A soft underwater robot has six arms that curl slowly downward. This part is the passive paddle at the end of each arm.

Datum: the arm's end face, at the underside; x runs outward along the paddle.

- The arm's end face is 20 mm wide and 20.5 mm high, with its side and top edges rounded at 1 mm, in soft silicone.
- A tongue stands out from that face, flush with the underside: 12 mm long, 10 mm wide, 1.5 mm thick. It needs 0.5 mm of paste round it.
- The robot opens in a space that leaves 95 mm beyond the face.
- The paddle may brush against delicate metal surfaces and must yield to them.
- It works in fresh water. Drag is far below 1 mN, so its own weight is the main load on it and on the arm that swings it.
- It carries no water inside.
- Volume: 30 a year.

With almost no drag to resist, the paddle only has to hold its shape under its own weight and give way on contact. Solid 10A silicone does both, and bonds to the arm. It is poured in a simple mould with a closing plate.

It is 78.5 mm long, inside the 95 mm available. The width falls from 18 to 2 mm, which takes away nearly half the rubber of a parallel strip, mostly at the far end where it loads the arm most. Thickness is 4 mm: sag under own weight goes with the inverse square of thickness, so 2 mm would droop four times as far. The last 10 mm bevel down to 1 mm, and the upper edges are rounded at 0.8 mm.

The pocket for the tongue is 12.5 × 11 × 2 mm, which leaves 2 mm of rubber above it. At the arm's face a cove of 2 mm radius raises the paddle to 6 mm, which gives the joint more face to bond to.

CAD program (build123d, mm):

```python
"""Tip. A solid paddle with a bevelled point; its origin is on the underside, at the arm's end face."""

from build123d import *

SPAN = 286
EDGE_R = 1
WIDTH = 20
BLOCKS = 3
PITCH = 12.5
HUB_R = 27  # from the robot's axis to where an arm begins to bend
TONGUE_W, TONGUE_T, TONGUE_L = 10, 1.5, 12  # from the end wall, let into the tip's underside, clear of the water
GLUE_GAP = 0.5  # a side
TIP_T = 4
POINT_W, POINT_T = 2, 1
BEVEL_L = 10
TIP_EDGE_R = 0.8
COVE_R, COVE_LAND = 2, 0.6  # the blend from a tip up into the arm's end face
ROOT_L = BLOCKS * PITCH
TIP_L = SPAN / 2 - HUB_R - ROOT_L
TIP_W = WIDTH - 2 * EDGE_R
FROM_END = (Align.MIN, Align.CENTER, Align.MIN)


def tip_pocket():
    """The room for a root's tongue and its glue."""
    with BuildPart() as part:
        Box(TONGUE_L + GLUE_GAP, TONGUE_W + 2 * GLUE_GAP, TONGUE_T + GLUE_GAP, align=FROM_END)
    return part.part


cove_end, cove_top = COVE_LAND + COVE_R, TIP_T + COVE_R
with BuildPart() as part:
    with BuildSketch(Plane.XZ):
        with BuildLine():
            Polyline((COVE_LAND, cove_top), (0, cove_top), (0, 0), (TIP_L, 0), (TIP_L, POINT_T),
                     (TIP_L - BEVEL_L, TIP_T), (cove_end, TIP_T))
            RadiusArc((cove_end, TIP_T), (COVE_LAND, cove_top), COVE_R)
        make_face()
    extrude(amount=TIP_W, both=True)
    with BuildSketch():
        Polygon((0, -TIP_W / 2), (TIP_L, -POINT_W / 2), (TIP_L, POINT_W / 2), (0, TIP_W / 2), align=None)
    extrude(amount=cove_top, mode=Mode.INTERSECT)
    upper_edges = part.edges().filter_by_position(Axis.Z, POINT_T, TIP_T + COVE_R / 2).filter_by(Plane.YZ, reverse=True)
    fillet(upper_edges, TIP_EDGE_R)
    add(tip_pocket(), mode=Mode.SUBTRACT)

result = part.part
```
